One pin design must serve both ends of a robot's counterbalance cylinder; that makes 800 a year.

Measured from under the pin's head, the stack at the arm's end is: a 40 mm bore through 90 mm of iron, a 12 mm spacer, a bearing ring 40 mm in bore and 28 mm wide, then a loose plate with an M12 thread. The head sits there in a 56 mm counterbore. At the column's end it is: a 12 mm spacer of 52 mm outside diameter, the same ring, another 12 mm spacer, then a blind 40 mm bore, 80 mm deep, with an M12 thread in its floor.

At both ends the bearing's middle overhangs the iron by 26 mm. It pulls sideways with 41 kN in work, and with 72 kN at worst. The rings must be clamped endwise, and the pin must come out for repairs after years in damp dust.

Bending sets the material. At worst, 72 kN x 26 mm is 1.9 kN m. On a 40 mm pin with a 13.5 mm hole that makes about 300 MPa, and about 170 MPa in daily work. Plain C45 would have little left, so I use tempered 42CrMo4.

The pin is turned from bar, drilled from both ends and ground to 39.98 mm, a sliding fit that lets it be drawn out again. One long M12 screw runs through the hole and finds the plate's thread at one end and the column's at the other.

Under the head it is 129.5 mm long. The stack at the arm is 130 mm, so the plate lands on the bearing ring and not on the pin. At the column 2.5 mm stays free below the tip, and the head clamps the spacers and ring. The head is 50 mm across and 12 mm high, and fits the counterbore as well as the spacer. A short taper at the tip finds the bores.

The fit lets the pin go, but a puller would find no hold on a plain head. At the column the tip sits in a blind bore and the head lies flat on a wider spacer, so a pin that has rusted in could be neither pushed nor pulled. The head's outer face therefore has two M8 threads for a puller, opposite each other on a 30 mm circle, where they clear the screw's 18 mm head by 2 mm. They are 8 mm deep, which in this steel holds as much as the M8 screws themselves. With 12 mm of thread, the core holes would run on into the shank and leave a wall of only 1.6 mm under its ground face. Grease in the threads keeps the dust out.

The part in OpenSCAD (millimetres):

```openscad
// Pivot pin.

$fn = 96;
eps = 0.01;

PITCH_M8 = 1.25;
CLEAR_M12 = 13.5;
BALANCER_Z = 175;
EYE_BEARING = [40, 80, 28];  // 22208, sealed: it follows the tilt of the overhung pins
EYE_SPACER = [52, 12];
PIN_D = 39.98;
CRANK_LUG_TOP = 291;
PIN_HEAD = [50, 12];
PULLER = [30, 8, 8];  // two threads in the head, to draw a rusted pin: circle, thread, depth
CRANK_FACE = BALANCER_Z + EYE_BEARING[2] / 2 + EYE_SPACER[1];
PIN_SEAT = CRANK_LUG_TOP - CRANK_FACE;
PIN_L = PIN_SEAT + EYE_SPACER[1] + EYE_BEARING[2];

// The origin lies on the mouth, with z out of the metal. A tapped hole's depth is that of its thread.
module tapped_hole(d, depth, pitch) {
    core = round((d - pitch + 0.01) * 10) / 10;
    core_depth = depth + 3 * pitch;
    rotate_extrude()
        polygon([
            [0, eps], [d / 2, eps], [d / 2, -depth],
            [core / 2, -depth], [core / 2, -core_depth], [0, -core_depth - 0.3 * core]
        ]);
}

module pivot_pin_section() {
    r = PIN_D / 2;
    head = PIN_HEAD[0];
    high = PIN_HEAD[1];
    tip = 0.5 - PIN_L;
    polygon([
        [CLEAR_M12 / 2, tip], [r - 1, tip], [r, tip + 2], [r, 0],
        [head / 2, 0], [head / 2, high - 1], [head / 2 - 1, high], [CLEAR_M12 / 2, high]
    ]);
}

difference() {
    rotate_extrude() pivot_pin_section();
    for (way = [-1, 1])
        translate([way * PULLER[0] / 2, 0, PIN_HEAD[1]])
            tapped_hole(PULLER[1], PULLER[2], PITCH_M8);
}
```
